Two of these cross members join the chassis of a 394 kg tracked slope mower to its track units. Measured from the machine's middle, an upright 10 mm steel plate stands on each side with its inner face at 283 mm; it carries a track centred at 359 mm. Lengthwise chassis rails meet the member at 190 mm on each side, and a 4 mm steel floor rests on it, 168 mm above the ground. At least 90 mm must stay free underneath. In the worst landing, one end of one member takes the whole weight, 3.9 kN at the track's middle. It works in mud and wet grass, and 600 are needed a year.

The landing load acts 359 − 190 = 169 mm outside the rail, so the member must take 3.9 kN × 0.169 m = 0.66 kN m in bending. A closed section also resists twist when the tracks stand on uneven ground.

I use S235 box tube, 60 mm high, 40 mm wide and 3 mm thick, standing on edge. With its rounded corners the section modulus is about 8,500 mm³, which gives 78 MPa against a yield of 235 MPa. Of the 168 mm under the floor it takes 60, and leaves 108 mm of ground clearance.

The length is 586 mm. The tube therefore passes right through both plates and ends flush with their outer faces, so each joint can be welded all round instead of hanging on a butt weld. Two square saw cuts make the piece. It has no holes, and it is powder-coated with the welded chassis. The powder hardly reaches inside, and through open ends, 34 × 54 mm each, mud would get in and rust the bare walls. So I close each end with a ribbed plastic plug for 60 × 40 × 3 mm tube, pressed in after coating. Its head stands about 5 mm proud of the plate, clear of the wheels and the track.

The model, in CadQuery:

```python
"""Track tube. z runs across the machine from its middle and y points up; the origin is the tube's centre, 138 mm above the ground."""

import cadquery as cq

TRACK_X = 359
PLATE_GAP = 66
INNER_T = 10
INNER_X = TRACK_X - PLATE_GAP - INNER_T
TUBE = 40
TRACK_TUBE_H = 60
TRACK_TUBE_WALL = 3


def tube_section(w, h, wall):
    outer = cq.Sketch().rect(w, h).vertices().fillet(2 * wall).reset()
    inner = cq.Sketch().rect(w - 2 * wall, h - 2 * wall).vertices().fillet(wall).reset()
    return outer.face(inner, mode="s")


w = TUBE
h = TRACK_TUBE_H
wall = TRACK_TUBE_WALL
length = 2 * (INNER_X + INNER_T)

# a plastic plug closes each end after coating
result = cq.Workplane("XY").placeSketch(tube_section(w, h, wall)).extrude(length / 2, both=True)
```
